- Fixed nut of a bench vise. A Tr18 x 4 right-hand screw pulls on it to close the jaws, with up to 8.8 kN towards the front.
- Datum: centre of a 20 mm hole in a flat seat 30 mm wide. The screw's axis runs 17 mm above the seat.
- An M10 bolt comes up through the hole and ends 5.5 mm above the seat.
- A moving channel passes over the nut: 34 mm wide, its roof 19 mm above the screw's axis.
- With the jaws shut, the screw's plain shank comes to 56 mm in front of the hole. Fully open, the screw's tip is 20 mm in front of it.
- The nut must find its own line with the screw before it is bolted, and be replaceable.
- The screw is wound in blind from the front.
- 5,000 a year, greased about yearly.

With the tip stopping 20 mm ahead of the hole, the thread has to lie in front of it. The barrel is 40 mm long and starts 47 mm ahead, so 27 mm of screw remains inside at full opening. Less the lead chamfers that is 5.5 turns, at about 16 MPa on the flanks.

A peg 19.8 mm across and 8 mm long drops into the hole. It takes the pull at 56 MPa and lets the nut swing into line. Because the barrel stands in front, the pull presses its front edge onto the seat, and the bolt sees only 8.8 x 21/47 = 3.9 kN. Peg and foot together give the bolt 13.5 mm of thread.

The barrel is 29 mm across, which clears the channel by 2.5 mm a side but leaves only 5 mm of wall outside the thread. Hence ductile iron, sand cast, with sole and peg milled and the barrel threaded on the lathe. A countersunk mouth guides the screw in.

CAD program (CadQuery, mm):

```python
"""Nut. Origin on the screw's axis at the barrel's front face, x to the rear, z up; the hole's centre in the seat is at (47, 0, -17)."""

import math
import cadquery as cq

DRAFT, STOCK = 1.2, 2  # the nut is parted on its middle plane
EDGE_R = 1.5
SLIDE_BOTTOM = 38
AXIS = 65
GAP = 6
PLATE_T = 9
NOSE = -51
THRUST_DEPTH = 2
SEAT = -62
KEEL_H = 10
LEAD = 4
NUT_BORE = 14
NUT_ROOT_D = 18.5
ROOT_FLAT = 1.4
FLANK = 15
SCREW_L = 274
THREAD_L = 176
NUT_X, NUT_L, NUT_D, NUT_MOUTH, NUT_WEB, NUT_FOOT_L, NUT_FOOT_T = -32, 40, 29, 19, 24, 60, 6.5
PEG_AT = 47
PEG_D = 19.8
PEG_H = 8
BOLT_D = 10
NUT_SOLE = SLIDE_BOTTOM + KEEL_H - AXIS
THRUST = NOSE + THRUST_DEPTH
JAW_X = SEAT - 2 * PLATE_T - GAP
SCREW_X = JAW_X + THRUST
THREAD_START = SCREW_L - THREAD_L
NUT_PHASE = (SCREW_X + THREAD_START + LEAD / 2 - NUT_X) % LEAD


def thread_grooves(root_d, crest_d, start, length):
    """Turns of a right-hand trapezoidal groove about z; it crosses +x at start."""
    over = 0.2 if crest_d > root_d else -0.2
    root, mouth = root_d / 2, crest_d / 2 + over
    half = ROOT_FLAT / 2 + abs(mouth - root) * math.tan(math.radians(FLANK))
    helix = cq.Workplane(obj=cq.Wire.makeHelix(LEAD, LEAD, root))
    turn = (
        cq.Workplane("XZ")
        .polyline([(root, -ROOT_FLAT / 2), (mouth, -half), (mouth, half), (root, ROOT_FLAT / 2)])
        .close()
        .sweep(helix, isFrenet=True)
        .val()
    )
    return [turn.moved(cq.Location((0, 0, start + k * LEAD))) for k in range(-1, round(length / LEAD) + 1)]


def nut_casting():
    """The nut as cast; its peg is milled from the runner's stub."""
    sole, top = NUT_SOLE - STOCK, NUT_SOLE + NUT_FOOT_T
    web = (
        cq.Workplane("XZ")
        .moveTo(-STOCK, sole)
        .lineTo(NUT_FOOT_L, sole)
        .lineTo(NUT_FOOT_L, top)
        .lineTo(NUT_L + EDGE_R, top)
        .tangentArcPoint((NUT_L, top + EDGE_R), relative=False)
        .lineTo(NUT_L, 0)
        .lineTo(-STOCK, 0)
        .close()
        .extrude(NUT_WEB / 2, taper=DRAFT)
    )
    barrel = cq.Workplane("YZ").workplane(offset=-NUT_L).circle(NUT_D / 2).extrude(3 * NUT_L)
    return (
        cq.Workplane("XZ")
        .moveTo((NUT_L - STOCK) / 2, 0)
        .rect(NUT_L + STOCK, 2 * NUT_D)
        .extrude((NUT_D + 1) / 2, taper=DRAFT)
        .intersect(barrel)
        .union(web)
        .mirror("XZ", union=True)
    )


machined = (
    cq.Workplane("XY")
    .box(2 * NUT_FOOT_L, 2 * NUT_D, 2 * NUT_D, centered=(False, True, False))
    .translate((0, 0, NUT_SOLE))
)
peg = cq.Workplane("XY", origin=(PEG_AT, 0, NUT_SOLE)).circle(PEG_D / 2).extrude(-PEG_H)

# leads the screw in
bore = (
    cq.Workplane("XY")
    .polyline([
        (0, 0),
        (0, NUT_MOUTH / 2),
        ((NUT_MOUTH - NUT_BORE) / 2, NUT_BORE / 2),
        (NUT_L + STOCK, NUT_BORE / 2),
        (NUT_L + STOCK, 0),
    ])
    .close()
    .revolve(360, (0, 0, 0), (1, 0, 0))
)

nut = (
    nut_casting()
    .intersect(machined)
    .union(peg)
    .faces("<Z")
    .workplane(centerOption="CenterOfMass")
    .hole(BOLT_D)
    .cut(bore)
)
for groove in thread_grooves(NUT_ROOT_D, NUT_BORE, NUT_PHASE, NUT_L):
    nut = nut.cut(cq.Workplane(obj=groove.moved(cq.Location(cq.Plane.named("YZ")))))

result = nut
```
